The coloured upper cover of a robotic mower sheds rain, faces the sun for years and carries the trim and control panel. Datum: ground under the drive axle, x rearward, z up. It rests on four chassis posts at (−75, ±148, 205) and (235, ±148, 224). Front trim is screwed on at z 171, at (−172, ±62) and (−150, ±145); rear trim and arches at z 211, at (112, ±186), (175, ±186), (345, ±165) and (415, ±62). All screws are 4.2 mm and come from below. The panel, x 53 to 391.5 and up to 194 wide, seats at z 254.5 and is clamped from beneath; its works hang through. A tinted panel 1.2 mm thick lies flush on the nose, x −173 to −94. Wheels of 210 mm turn at z 105 under arch trim of 139 mm radius, centred at x 3. Carrying by the tail puts 130 N through the rear trim. 20,000 a year, unpainted.

Unpainted colour in full sun points to ASA, and one large moulding gives a roof without seams. The wall is 2.8 mm, domed, with a hump over each wheel.

Every screw goes into a boss on the inside, open downward, so none shows and all the bosses release with the mould. Round each boss the skin is 0.8 mm thinner, so that the extra material doesn't draw a sink mark into the polished face.

The panel sits in a recess whose floor is a 2.8 mm ledge at z 254.5. Panel and lower tray clamp that ledge between them, and the opening inside it lets the works through. The sprue stands on a pad in this recess, where the panel hides its scar.

On the nose a recess 1.4 mm deep takes the tinted panel with 0.2 mm for adhesive; the wall steps inward behind it and keeps its thickness. Over the wheels the lower edge is cut 0.6 mm clear of the arch trim.

The model, in CadQuery:

```python
"""Shell."""

import math
import cadquery as cq

SIDES = (-1, 1)  # left, right


def slope(degrees):
    return math.tan(math.radians(degrees))


def at_angle(r, degrees, x=0, y=0):
    return x + r * math.cos(math.radians(degrees)), y + r * math.sin(math.radians(degrees))


BIG_PILOT = 3.3
BIG_BOSS = 9.0
AXLE_Z = 105
TOP, SKIN_FOOT, SHELL_WALL = 257, 115, 2.8
SKIN = [
    (-194, 0, 181, 3, 12, 10, 45, 0, 2.6),
    (-191, 63, 182, 3, 12, 10, 47, 24, 2.6),
    (-179, 128, 184, 4, 12, 10, 52, 47, 2.5),
    (-159, 175, 186, 4, 12, 10, 60, 63, 2.4),
    (-132, 202, 189, 3, 11, 9, 69, 72, 2.2),
    (-100, 208, 196, 2.5, 10, 8, 80, 78, 2.2),
    (-50, 208, 208, 2, 10, 7, 94, 83, 2.2),
    (0, 209, 218, 2, 10, 7, 111, 87, 2.4),
    (50, 209, 222, 2, 10, 7, 133, 90, 2.6),
    (100, 207, 222, 3, 14, 10, 160, 93, 2.6),
    (150, 204, 225, 6, 30, 16, 192, 96, 2.5),
    (220, 201, 230, 9, 36, 17, 242, 99, 2.5),
    (290, 195, 231, 14, 34, 16, 298, 102, 2.3),
    (352, 181, 233, 19, 30, 15, 358, 107, 1.8),
    (407, 147, 233, 21, 24, 15, 389, 99, 1.6),
    (433, 76, 233, 18, 20, 15, 395, 52, 1.6),
    (438, 0, 233, 17, 20, 15, 396, 0, 1.6)]
HUMP_R, HUMP_Y, HUMP_FADE, HUMP_BLEND, HUMP_X = 149, 196, 0.004, 14, 4
ARCH_X = 3
ARCH_R = 139
BROW_Z, CHEEK_Z, BROW_Y, CHEEK_Y, CHEEK_R = 167, 131, 146, 170, 10
FLANK_SEAM = [(0, 138, 0), (214, 138, 26), (262, 202, 44), (500, 207, 0)]  # x, z, radius
FRAME_TOP = 171
SKIRT_TOP = 211
HOOD_X0 = -173
HOOD_X1 = -94
HOOD_LIP = 9
HOOD_W0 = 58
HOOD_W1 = 49
HOOD_DEEP = 1.4
FRAME_SCREWS = [(-172, -62), (-172, 62), (-150, -145), (-150, 145)]
SKIRT_SCREWS = [(175, -186), (175, 186), (345, -165), (345, 165), (415, -62), (415, 62)]
ARCH_SCREWS = [(112, -186), (112, 186)]  # level with those of the skirt
BODY_MOUNTS = [(-75, -148, 205), (-75, 148, 205), (235, -148, 224), (235, 148, 224)]
SINK_RELIEF = 0.8  # the shell is thinner by this round each boss, so that its face doesn't sink
PANEL_WALL = 2.5
LEDGE = TOP - PANEL_WALL
PANEL_HALF = [(52, 0, 150), (60, 77, 48), (210, 90, 900), (383, 98, 26), (394, 0, 400)]
STATUS_X = 58


def both(half):
    """Corners of a whole outline, anticlockwise, from those of its half at +y, nose to tail."""
    return [(x, -y, r) for x, y, r in half] + [c for c in half[::-1] if c[1]]


def outline(corners, z=0, grow=0):
    """A wire through corners (x, y, radius), anticlockwise, moved outward by grow."""
    spots, arcs = [cq.Vector(x, y, z) for x, y, _ in corners], []
    for k, spot in enumerate(spots):
        a, b = (spot - spots[k - 1]).normalized(), (spots[(k + 1) % len(spots)] - spot).normalized()
        turn = math.atan2(a.cross(b).z, a.dot(b))
        out = cq.Vector(a.y + b.y, -a.x - b.x, 0).normalized()
        spot = spot + out * (grow / math.cos(turn / 2))
        r = corners[k][2] and max(corners[k][2] + math.copysign(1, turn) * grow, 0.3)
        run = r * abs(math.tan(turn / 2))
        arcs.append((spot - a * run, spot - out * math.copysign(r / math.cos(turn / 2) - r, turn), spot + b * run))
    edges = []
    for k, arc in enumerate(arcs):
        edges.append(cq.Edge.makeLine(arcs[k - 1][2], arc[0]))
        if corners[k][2]:
            edges.append(cq.Edge.makeThreePointArc(*arc))
    return cq.Wire.assembleEdges(edges)


def block(corners, z0, z1, draft, grow=0):
    """An outline at z0, drawn to z1 and narrowing by its draft."""
    return cq.Solid.makeLoft([outline(corners, z0, grow), outline(corners, z1, grow - abs(z1 - z0) * slope(draft))], True)


def turned(*profile):
    """A solid about z from a closed profile of (radius, z)."""
    return cq.Workplane("XZ").polyline(profile).close().revolve(360, (0, 0, 0), (0, 1, 0)).val()


def peg(d, z0, z1, draft=1.0):
    """A boss or core pin: d across at z0, narrowing toward z1."""
    return turned((0, z0), (d / 2, z0), (d / 2 - abs(z1 - z0) * slope(draft), z1), (0, z1))


def pilot(d, z0, z1):
    """The hole for a thread-forming screw, with a lead-in at z0."""
    way = math.copysign(1, z1 - z0)
    return turned((0, z0), (d / 2 + 0.6, z0), (d / 2 + 0.06, z0 + way * 0.6), (d / 2 + 0.06 - abs(z1 - z0) * slope(0.5), z1), (0, z1))


def at(x, y):
    return cq.Location((x, y, 0))


def across(corners, y0=-300, y1=300):
    """A side outline of (x, z, radius), drawn along y."""
    wire = outline(corners).moved(cq.Plane.named("XZ", (0, y0, 0)).location)
    return cq.Solid.extrudeLinear(wire, [], cq.Vector(0, y1 - y0, 0))


def blend(four, u):
    weights = ((1 - u) ** 3, 3 * u ** 3 - 6 * u * u + 4, -3 * u ** 3 + 3 * u * u + 3 * u + 1, u ** 3)
    return [sum(w * v for w, v in zip(weights, column)) / 6 for column in zip(*four)]


def station(rows, t, ys=(1,)):
    """The fair curve drawn by a table's rows, its control points, at t; the table is mirrored past its ends."""
    last = len(rows) - 1
    k = math.floor(t)
    row = lambda i: rows[i] if 0 <= i <= last else [-v if j in ys else v for j, v in enumerate(rows[-i if i < 0 else 2 * last - i])]
    return blend([row(i) for i in range(k - 1, k + 3)], t - k)


def outward(rows, t):
    a, b = station(rows, t - 0.01), station(rows, t + 0.01)
    return cq.Vector(a[1] - b[1], b[0] - a[0], 0).normalized()


def steps(a, b, count):
    return [a + (b - a) * k / count for k in range(count + 1)]


def wall_point(t, z, depth=0):
    x, y, shoulder, lean = station(SKIN, t)[:4]
    return cq.Vector(x, y, z) + outward(SKIN, t) * (slope(lean) * (shoulder - z) - depth * math.hypot(1, slope(lean)))


def humped(x, y, z):
    """The roof's height, blended into the hump over the drive wheel."""
    r, x = max(HUMP_R - HUMP_FADE * max(0, HUMP_Y - y) ** 2, 0), abs(x - HUMP_X)
    near = min(x, 0.8 * r)
    hump = AXLE_Z + math.sqrt(r * r - near * near) - (x - near) * 4 / 3
    return max(z, hump) + max(HUMP_BLEND - abs(z - hump), 0) ** 3 / (6 * HUMP_BLEND ** 2)


def meridian(t):
    """Points of the skin at t, from the crown over the shoulder down to its foot."""
    x, y, shoulder, _, on_roof, on_wall, cx, cy, full = station(SKIN, t, (1, 7))

    def roof(s):
        u, v = cx + (x - cx) * s, cy + (y - cy) * s
        return cq.Vector(u, v, humped(u, abs(v), TOP - (TOP - shoulder) * (0.16 * s + 0.84 * s ** full)))

    edge, corner = 1 - on_roof / math.hypot(x - cx, y - cy), roof(1).z
    net = [roof(edge * s) for s in (0, 0.15, 0.3, 0.45, 0.59, 0.72, 0.83, 0.93, 1)] + [wall_point(t, corner)]
    net += [wall_point(t, corner - on_wall - (corner - on_wall - SKIN_FOOT) * s) for s in (0, 0.12, 0.35, 0.65, 1)]
    net = [p.toTuple() for p in (net[0] * 2 - net[1], *net, net[-1] * 2 - net[-2])]
    return [cq.Vector(*blend(net[k:k + 4], u)) for k in range(len(net) - 3) for u in (0, 0.5)] + [cq.Vector(*net[-2])]


def skin(depth=0):
    """The body's outside as one solid, or what lies depth inside it."""
    lines = []
    for t in steps(0, len(SKIN) - 1, 64):
        line, before, after = meridian(t), meridian(t - 0.02), meridian(t + 0.02)
        down = [line[min(k + 1, len(line) - 1)] - line[max(k - 1, 0)] for k in range(len(line))]
        line = [p - (b - a).cross(d).normalized() * depth for p, a, b, d in zip(line, before, after, down)]
        lines.append([cq.Vector(line[0].x, line[0].y, TOP - depth), *line[1:-1], wall_point(t, SKIN_FOOT - depth, depth)])
    rings = []
    for half in zip(*lines):
        ways = [cq.Vector(0, half[1].y, 0), cq.Vector(0, -half[-2].y, 0)]
        edge = cq.Edge.makeSpline(list(half), tangents=ways, parameters=list(range(len(half))), scale=False)
        rings.append(cq.Wire.assembleEdges([edge, edge.mirror("XZ")]))
    return cq.Solid.makeLoft(rings)


def arch_way(r, y0, y1):
    """A wheel arch's way along y: round over the axle, its legs spreading for draft."""
    x, z = at_angle(r, 2, 0, AXLE_Z)
    foot = x + (z + 9) * slope(2)
    return (
        cq.Workplane("XZ", origin=(ARCH_X, y0, 0))
        .moveTo(x, z)
        .threePointArc((0, AXLE_Z + r), (-x, z))
        .lineTo(-foot, -9)
        .lineTo(foot, -9)
        .close()
        .extrude(y0 - y1)
        .val()
    )


PANEL = both(PANEL_HALF)
HOOD_RECESS = both([(HOOD_X0 - HOOD_LIP, 0, 300), (HOOD_X0 - HOOD_LIP + 4, HOOD_W0 + 1, 3), (HOOD_X1, HOOD_W1, 8)])
PANEL_WAY = both([(88, 12, 0), (78, 19, 3), (78, 64, 12), (210, 80, 300), (378, 86, 18)])
GATE_X = 80

inside = skin(SHELL_WALL)


def roof_z(x, y):
    """The height of the shell's underside."""
    line = cq.Edge.makeLine(cq.Vector(x, y, 0), cq.Vector(x, y, TOP + 10))
    return max(v.Z for v in line.intersect(inside).Vertices())


def cheek_corners():
    """What rounds the shell's lower corner ahead of each wheel arch."""
    (x0, z0), (x1, z1) = (at_angle(ARCH_R + 0.3, 180 - degrees, ARCH_X, AXLE_Z) for degrees in (math.degrees(math.asin((CHEEK_Z - 0.2 - AXLE_Z) / ARCH_R)), 18))
    corner = [(x0 - 15, z0 - 5, 0), (x1 + 5, z0 - 5, 0), (x1 + 5, z1, 0), (x1, z1, 0), (x0, z0, CHEEK_R), (x0 - 15, z0, 0)]
    return [across(corner, side * CHEEK_Y, side * 240) for side in SIDES]


brow = [(-CHEEK_Y - 90, 90, 0), (CHEEK_Y + 90, 90, 0), (CHEEK_Y + 90, CHEEK_Z, 0), (CHEEK_Y, CHEEK_Z, 12), (BROW_Y, BROW_Z, 12),
        (-BROW_Y, BROW_Z, 12), (-CHEEK_Y, CHEEK_Z, 12), (-CHEEK_Y - 90, CHEEK_Z, 0)]
bosses = [(x, y, FRAME_TOP) for x, y in FRAME_SCREWS] + [(x, y, SKIRT_TOP) for x, y in SKIRT_SCREWS + ARCH_SCREWS] + BODY_MOUNTS

relief = skin(SHELL_WALL - SINK_RELIEF)
room = inside.fuse(*[peg(BIG_BOSS + 5, z, TOP).moved(at(x, y)).intersect(relief) for x, y, z in bosses]).clean()
# the wall keeps its thickness under the hood panel
room = room.cut(block(HOOD_RECESS, 175, TOP, grow=1.4, draft=-1).cut(skin(SHELL_WALL + HOOD_DEEP))).clean()
# bosses for frame, skirt and chassis; ledge for the top panel
room = room.cut(
    *[peg(BIG_BOSS - 0.6, z, TOP, -0.6).moved(at(x, y)) for x, y, z in bosses],
    block(PANEL, LEDGE - SHELL_WALL, TOP, grow=2.8, draft=-3),
).clean()

shell = skin().cut(room).clean()
# lower edge: brow, wheel arches, flanks
brow_way = cq.Solid.extrudeLinear(outline(brow).moved(cq.Plane.named("YZ", (-260, 0, 0)).location), [], cq.Vector(200, 0, 0))
lower = brow_way.fuse(
    arch_way(ARCH_R + 0.6, 190, 300),
    arch_way(ARCH_R + 0.6, -300, -190),
    across([(0, 90, 0), (500, 90, 0), *FLANK_SEAM[::-1]]),
)
shell = shell.cut(lower).clean()
shell = shell.cut(*cheek_corners()).clean()
# recesses for the hood panel and the top panel; the sprue stands on a pad
hood = block(HOOD_RECESS, 175, TOP, grow=0.1, draft=-0.6).cut(skin(HOOD_DEEP))
top = block(PANEL, LEDGE, TOP + 1, grow=0.3, draft=-2).fuse(
    block(PANEL_WAY, TOP, LEDGE - 9, draft=2),
    peg(6.6, TOP, LEDGE - 9).moved(at(STATUS_X, 0)),
)
top = top.cut(peg(6, LEDGE - 1, TOP, 2).moved(at(GATE_X, 0)))
shell = shell.cut(hood, top, *[pilot(BIG_PILOT, z, roof_z(x, y)).moved(at(x, y)) for x, y, z in bosses]).clean()

result = cq.Workplane(obj=shell)
```
